This door closes the battery compartment in the side of an outdoor robot. The datum is the hinge pin and the door's middle height.

The opening runs from 22 to 180 mm from the pin and is 303 mm high. The door must overlap it for a foam seal 6 mm wide. The hinge leaf folds round the door's edge from 4 mm off the pin and takes three 2.9 mm tapping screws, 17 mm from the pin, at heights 0 and ±117.5.

A flush latch, 21.7 x 79.7 mm, sits 146 mm from the pin at middle height. Its flange lies on the inner face with screws at ±45 mm, and its front is flush with the outer face when the two are 15 mm apart.

Expect a hard pull on one corner now and then. The same door fits left and right, 100 a year in all.

The latch fixes the thickness at 15 mm. Solid ABS sheet of that thickness is stiff but heavier than it need be, so the door is routed from it and pocketed on the inside. Twenty pockets, 10 mm deep, leave a 5 mm skin and 3 mm ribs, and take out about a third of the material.

The door is 190 x 335 mm and overlaps the opening by 16 mm all round. A border of 23.5 mm stays solid, so the seal lies on a flat face and the hinge screws have full material round their 12.5 mm deep holes.

Four more pockets are left out round the latch, because its screws need 12 mm of depth. The latch's window has 5.5 mm corners, which a cutter leaves anyway.

The model, in CadQuery:

```python
"""Lower door."""

import cadquery as cq

DOORS = {"lower": (325, 660, (0,)), "upper": (685, 1183, (-160, 160))}  # bottom, top, latches from the middle
DOOR_W = 190
DOOR_T = 15
LATCH_U = 146

LATCH_CUT = (22, 80)
LATCH_EARS = 45
DOOR_FACE = -2


def door_height(door):
    return DOORS[door][1] - DOORS[door][0]


kind = "lower"

h, latches = door_height(kind) / 2, DOORS[kind][2]
inside = cq.Workplane("XZ", origin=(0, DOOR_FACE, 0))
rear = cq.Workplane("ZX", origin=(0, DOOR_FACE + DOOR_T, 0))
rows = round((2 * h - 44) / 48)
pitch = (2 * h - 44) / rows

pockets = []
for column in range(4):
    for row in range(rows):
        u, z = 28 + 36.5 * (column + 0.5), 22 - h + pitch * (row + 0.5)
        if abs(u - LATCH_U) > 30 or all(abs(z - at) > LATCH_EARS + pitch / 2 + 3 for at in latches):
            pockets.append((u, z))

part = (
    inside.center(6 + DOOR_W / 2, 0)
    .rect(DOOR_W, 2 * h)
    .extrude(-DOOR_T)
    .edges("|Y")
    .fillet(8)
)
part = part.cut(
    inside.pushPoints(pockets)
    .rect(33.5, pitch - 3)
    .extrude(-10)
    .edges("|Y")
    .fillet(5.5)
)
part = part.cut(
    inside.pushPoints([(LATCH_U, z) for z in latches])
    .rect(*LATCH_CUT)
    .extrude(-DOOR_T)
    .edges("|Y")
    .fillet(5.5)
)

latch_screws = [(LATCH_U, z + side * LATCH_EARS) for z in latches for side in (-1, 1)]
part = part.copyWorkplane(inside).pushPoints(latch_screws).hole(2.3, 12)

door_screws = [(z, 17) for z in (50 - h, 0, h - 50)]
part = part.copyWorkplane(rear).pushPoints(door_screws).hole(2.3, 12.5)

result = part
```
